A flat battery pouch has to stay put on a sloping plastic wall inside a small robot. The wall rises at 45°. From its foot it is plain for 13 mm up the slope; above that is an open hatch. The wall is 56 mm wide at the least.

The pouch is 30 mm long up the slope, 48 mm wide and 10 thick, and weighs 31 g with its small circuit board. Its foil must not be pressed by hard edges, and it swells a little with age. The space in front allows about 1 mm between wall and pouch.

The robot is turned upside down for its screws, so the full weight of 0.3 N may hang from the joint. A technician must be able to pull the battery off and fit a new one. 300 a year, indoors.

The pouch needs a soft, sticky layer, and double-sided foam tape is both in one piece. It is cut on a steel-rule die, which at this number costs little and leaves clean edges.

The plain strip of wall is 13 mm high. The pad is 11 mm, so about 1 mm is left on each side for placing it by hand, and no glue hangs over the hatch. At 46 mm it runs along nearly the whole width of the pouch. That gives about 500 mm² for 0.3 N, far less than such tape holds. The same grip makes the battery hard to pull off, and a lithium pouch that is bent or pierced can catch fire. So the technician unplugs it, works a thin plastic card down behind it through the foam, and fits the new one on a fresh pad.

The foam is 1 mm thick, which fills the space allowed, evens out the foil and gives way as the pouch swells. Corners of 2 mm radius keep the tape from lifting there.

The model, in build123d:

```python
"""Cell pad, drawn flat: the side on the wall is z = 0, y runs up the slope, and the origin is the pad's middle."""

from build123d import *

PAD_L = 46
PAD_W = 11
PAD_T = 1
PAD_CORNER = 2

with BuildPart() as pad:
    with BuildSketch():
        RectangleRounded(PAD_L, PAD_W, PAD_CORNER)
    extrude(amount=PAD_T)

result = pad.part
```
